Four power leads leave a motor through a small potted box, which needs a lid. Heights are from the box's top edge.
- Box: 19 mm long at the top. Each long face has a flat bed, 4.1 mm from the middle plane, 17.7 mm long and reaching 3.7 mm down.
- On each bed stand three barbs at 6 mm pitch, 1.8 mm wide and 0.45 mm high, from 0.6 to 2.1 mm down. Their catching edge is the lower one.
- Leads: four in a row along the middle, 1.9 mm over the insulation, at 3.6 mm pitch. They are threaded through the lid before they are soldered.
- The lid goes on once, by hand, after potting, without tools or glue. The potting does the sealing.
- At most 4 mm above the box's edge.
- 60,000 a year.

The lid must spring over barbs, so I choose PA6 V0 rather than a stiffer glass-filled plastic, and mould it.

A 1.1 mm top carries a skirt down each long side, 0.8 mm thick, 17.4 mm long and 3.6 mm deep, which lies in the box's bed with 0.05 mm of play. The short ends stay open, so the skirts can spread. Each has three windows, 2.2 x 1.9 mm. Their lower edges lie 2.3 mm down, 0.2 mm below the barbs' catching edges, so the lid snaps before it bottoms.

Each skirt has to bend 0.4 mm over the barbs. That is a lot for so short a wall, and part of it must come from the top flexing, so the snap is to be tested on first mouldings.

Four 2.2 mm holes pass the leads with 0.15 mm all round. The mould parts under the top, and a slide on each side forms the windows.

The part in CadQuery (millimetres):

```python
"""Outlet cap."""

import cadquery as cq

DRAFT = 0.6
OUTLET_W = 20
OUTLET_T = 9.2
OUTLET_TOP = 35.7
LEAD_PITCH, LEAD_D = 3.6, 1.9
LEAD_X = [(k - 1.5) * LEAD_PITCH for k in range(4)]  # earth, U, W, V
CAP_T, SKIRT_W, SKIRT_T, SKIRT_LOW, SKIRT_SUNK = 1.1, 17.4, 0.8, 31, 0.5
PANEL_H = 0.4
CATCH_PITCH = 6
WINDOW_W = 2.2
WINDOW_H = 1.9
WINDOW_LOW = 32.3
SNAP_FACE = OUTLET_T / 2 - SKIRT_SUNK


def make_outlet_cap():
    """Z is from the underside of its top."""
    under = OUTLET_TOP - CAP_T
    inside, outside = SNAP_FACE + 0.05, SNAP_FACE + 0.05 + SKIRT_T
    cap = (
        cq.Workplane("XY")
        .box(2 * outside, OUTLET_W - 2 * PANEL_H, CAP_T, centered=(True, True, False))
        .edges("|Z")
        .fillet(0.9)
        .faces(">Z")
        .edges()
        .fillet(CAP_T / 2)
    )
    windows = (
        cq.Workplane("YZ", origin=(inside, 0, WINDOW_LOW - under + WINDOW_H / 2))
        .pushPoints([(k * CATCH_PITCH, 0) for k in (-1, 0, 1)])
        .rect(WINDOW_W, WINDOW_H)
        .extrude(SKIRT_T)
    )
    skirt = (
        cq.Workplane("YZ", origin=(inside, 0, (SKIRT_LOW - under) / 2))
        .rect(SKIRT_W, under - SKIRT_LOW)
        .extrude(SKIRT_T)
        .edges("|X and <Z")
        .fillet(0.8)
        .cut(windows)
    )
    cavity = (
        cq.Workplane("YX")
        .rect(OUTLET_W, 2 * inside)
        .extrude(under - SKIRT_LOW, taper=-DRAFT)
    )
    leads = (
        cq.Workplane("XY")
        .pushPoints([(0, y) for y in LEAD_X])
        .circle(LEAD_D / 2 + 0.15)
        .extrude(CAP_T)
    )
    return cap.union(skirt).union(skirt.mirror("YZ")).cut(cavity).cut(leads)


result = make_outlet_cap()
```
